Job: the structural centre of a robot mower's drive wheel, between hub and tyre. It passes 3.9 N m, 7 at peak, and at worst carries the whole mower's 70 N. Wet grass, mud and sun at the edges.

z runs outward from the hub's face. The hub has a 32 mm flange, a 13.9 mm spigot and three M4 threads on a 24 mm circle. A TPE tyre is moulded onto you: its seat is 174 mm across, from z 14.4 to −13. A trim ring rests on the seat's outer end. A 166 mm cover plugs in from outside; its pockets rest at z 3, and three hooks, 12 mm wide with their outer face at radius 82, catch 0.7 mm of edge at z −0.25. They stand at 354°, 114° and 234°, with the hub's threads at 90°, 210° and 330°. The fixed motor flange begins 17 mm behind the hub's face. We build 60,000 of these a year.

The tyre decides the material: a TPE that bonds to polypropylene needs no glue or undercut, so the core is PP with 30% glass, injection moulded.

A 3 mm web joins hub and rim. At 7 N m each of the three screws, 12 mm from the axis, takes 7,000 / 12 / 3 = 194 N. On a 4 mm screw in a 3 mm web that is 16 MPa of bearing pressure, even without friction under the heads.

A flat web alone would flex sideways, so nine ribs run from a collar round the hub to the rim. They are 9 mm deep and stay clear of the motor flange. At 1.7 mm thick at the root they are under 60% of the web, which limits sink. The rim's bore opens outward by a slight draft to take the cover. Three windows, 12.6 mm wide, let the hooks through and leave an edge behind which they catch. The tyre's seat narrows inward from its outer end, so the mould's halves meet at that end, and touch through the web's holes and windows.

The model, in build123d:

```python
"""Wheel core. Here z = 0 is the wheel's outer face, 19 mm outside the hub's face; z runs outward."""

import math
from build123d import *

TREAD_W = 32
RIM_R = 87
COVER_R = 83
RING_Z = -4.6
WEB_Z, WEB_T = -16, 3
HOOK_W = 12
HOOK_R = 82
HOOK_AT = (354, 114, 234)
HUB_PILOT = 14
HUB_PCD = 24
HUB_SCREWS = (90, 210, 330)


def tan(degrees):
    return math.tan(math.radians(degrees))


def polar(r, degrees, at=(0, 0)):
    return (at[0] + r * math.cos(math.radians(degrees)), at[1] + r * math.sin(math.radians(degrees)))


def plan(z):
    return lambda a, b: Vector(a, b, z)


def side(y):
    return lambda a, b: Vector(a, y, b)


def shifted(points, d, closed=False):
    """A line of points moved by d to its right, mitred at the corners."""
    def normal(a, b):
        length = math.dist(a[:2], b[:2])
        return (b[1] - a[1]) / length, (a[0] - b[0]) / length
    n, out = len(points), []
    for i, p in enumerate(points):
        u = normal(points[i - 1], p) if i or closed else normal(p, points[1])
        v = normal(p, points[(i + 1) % n]) if i < n - 1 or closed else u
        k = d / (1 + u[0] * v[0] + u[1] * v[1])
        out.append((p[0] + (u[0] + v[0]) * k, p[1] + (u[1] + v[1]) * k))
    return out


def outline(corners, at, grow=0.0):
    """A polygon of corners (a, b, radius), grown outward."""
    area = sum(p[0] * q[1] - q[0] * p[1] for p, q in zip(corners, [*corners[1:], corners[0]]))
    corners = corners if area > 0 else corners[::-1]
    points, ends, edges = [Vector(p) for p in shifted(corners, grow, True)], [], []
    for i, p in enumerate(points):
        u, v = (points[i - 1] - p).normalized(), (points[(i + 1) % len(points)] - p).normalized()
        r = corners[i][2] if len(corners[i]) > 2 else 0
        r = r and max(r + (grow if u.cross(v).Z < 0 else -grow), 0.3)
        half = math.radians(u.get_angle(v)) / 2
        ends.append([at(q.X, q.Y) for q in ([p + u * (r / math.tan(half)), p + (u + v).normalized() * (r / math.sin(half) - r), p + v * (r / math.tan(half))] if r else [p])])
    for a, b in zip(ends, [*ends[1:], ends[0]]):
        edges += [Edge.make_three_point_arc(*a)] if len(a) > 1 else []
        edges.append(Edge.make_line(a[-1], b[0]))
    return Wire(edges)


def rectangle(a0, a1, b0, b1, r=0):
    return [(a0, b0, r), (a1, b0, r), (a1, b1, r), (a0, b1, r)]


def prism(corners, start, end, draft=0.0, grow=0.0, view=plan):
    """An outline drawn from start to end; it narrows on the way by the draft."""
    if not draft:
        return Solid.extrude(Face(outline(corners, view(start), grow)), view(end)(0, 0) - view(start)(0, 0))
    return Solid.make_loft([outline(corners, view(start), grow), outline(corners, view(end), grow - abs(end - start) * tan(draft))], ruled=True)


def turned(profile, at=(0, 0)):
    """A profile (r, z, corner radius) revolved about an upright axis."""
    return Solid.revolve(Face(outline(profile, side(0))), 360, Axis.Z).translate((*at, 0))


def ring_of(r, angles, at=(0, 0)):
    return [polar(r, a, at) for a in angles]


def rib(a, b, t, root, tip):
    """A rib from a to b, t thick at its tip."""
    n = Vector(b[1] - a[1], a[0] - b[0]).normalized() * t / 2
    corners = [(a[0] + n.X, a[1] + n.Y), (b[0] + n.X, b[1] + n.Y), (b[0] - n.X, b[1] - n.Y), (a[0] - n.X, a[1] - n.Y)]
    return prism(corners, root, tip, 0.6, abs(tip - root) * tan(0.6))


CUT = Mode.SUBTRACT


def hook_sector(a, r0, r1, half, z0, z1):
    """A piece of a ring about the wheel's axis, at the angle a."""
    turn = math.degrees(half / HOOK_R)
    return Solid.revolve(Face(outline(rectangle(r0, r1, z0, z1), side(0))), 2 * turn, Axis.Z).rotate(Axis.Z, a - turn)


back, bore = WEB_Z - WEB_T, COVER_R + 0.15
with BuildPart() as core:
    add(turned([(HUB_PILOT / 2, WEB_Z), (bore, WEB_Z), (bore + 0.15, RING_Z), (RIM_R, RING_Z), (RIM_R - 0.3, -TREAD_W),
                (bore + 1.25, -TREAD_W), (bore + 1.05, back), (HUB_PILOT / 2, back)]))
    add(turned([(19, back + 1), (21.2, back + 1), (21, back - 10), (19.2, back - 10)]))  # the collar round the hub
    add([rib(polar(20, a), polar(bore + 1.8, a), 1.5, back + 1, back - 9) for a in range(20, 360, 40)])
    add([hook_sector(a, HOOK_R - 3.6, HOOK_R + 0.1, HOOK_W / 2 + 0.3, back - 1, WEB_Z + 1) for a in HOOK_AT], mode=CUT)
    with Locations(*ring_of(HUB_PCD / 2, HUB_SCREWS)):
        Hole(2.2)

result = core.part
```
